Between a stack of magnetic pole shoes and a bearing, a shaft seal needs a ring that passes a spring's clamping force on to the stack and carries a lip seal, 75 x 83 x 5 mm, against grease. Measured from the stack's top face, the housing bore is 105 mm from 0.5 mm below it upward, the shoes are 100 mm across, and the bearing's turning cone and cage start at 9 mm. The wave spring, 96.5 mm inside and 104.5 mm outside, is 6 mm high when fitted and ends at 9 mm, under the bearing cup. It presses with 2 to 2.3 kN, while gas may lift the stack with 1.2 kN. The ring must not draw flux from the shoes. Yearly need: 200.

The ring has to pass on force but no flux, so it is 304, which is austenitic and cheap enough for a part that sits in air. It is turned in one piece.

Its outer step is 3 mm high: with the 6 mm spring on it, the spring ends at the cup, 9 mm up. The middle rises to 5 mm, the full width of the lip seal in its 83 mm bore, and leaves 4 mm free below the cage. This raised part is 96 mm across, so it also centres the spring, with 0.25 mm of room all round.

The outside is 104.9 mm, a sliding fit in the housing, so the ring can follow the stack down and clamp it. That play also lets oil creep round the ring and under it, past the lip seal, so the ring is fitted with sealant between it and the top shoe.

The model, in CadQuery:

```python
"""Spacer."""

import cadquery as cq

BREAK = 0.5
SLIP = 0.1  # play of a loose fit
BEARING_D = 105
ABUTMENT, CAGE_ROOM = 96, 4  # diameter of the raised middle, which centres the spring, and free height below the cage
SPACER_BORE, SPACER_T = 83, 5  # takes the lip seal that keeps grease and oil off the pole shoes
SPRING_H = 6
SPRING_SEAT = SPACER_T + CAGE_ROOM - SPRING_H


spacer = (
    cq.Workplane("XY")
    .circle((BEARING_D - SLIP) / 2)
    .extrude(SPRING_SEAT)
    .faces(">Z")
    .workplane()
    .circle(ABUTMENT / 2)
    .extrude(SPACER_T - SPRING_SEAT)
    .faces(">Z")
    .workplane()
    .hole(SPACER_BORE)
    .faces(">Z")
    .edges()
    .chamfer(BREAK)
    .faces("<Z")
    .edges(cq.selectors.RadiusNthSelector(-1))
    .chamfer(BREAK)
)

result = spacer
```
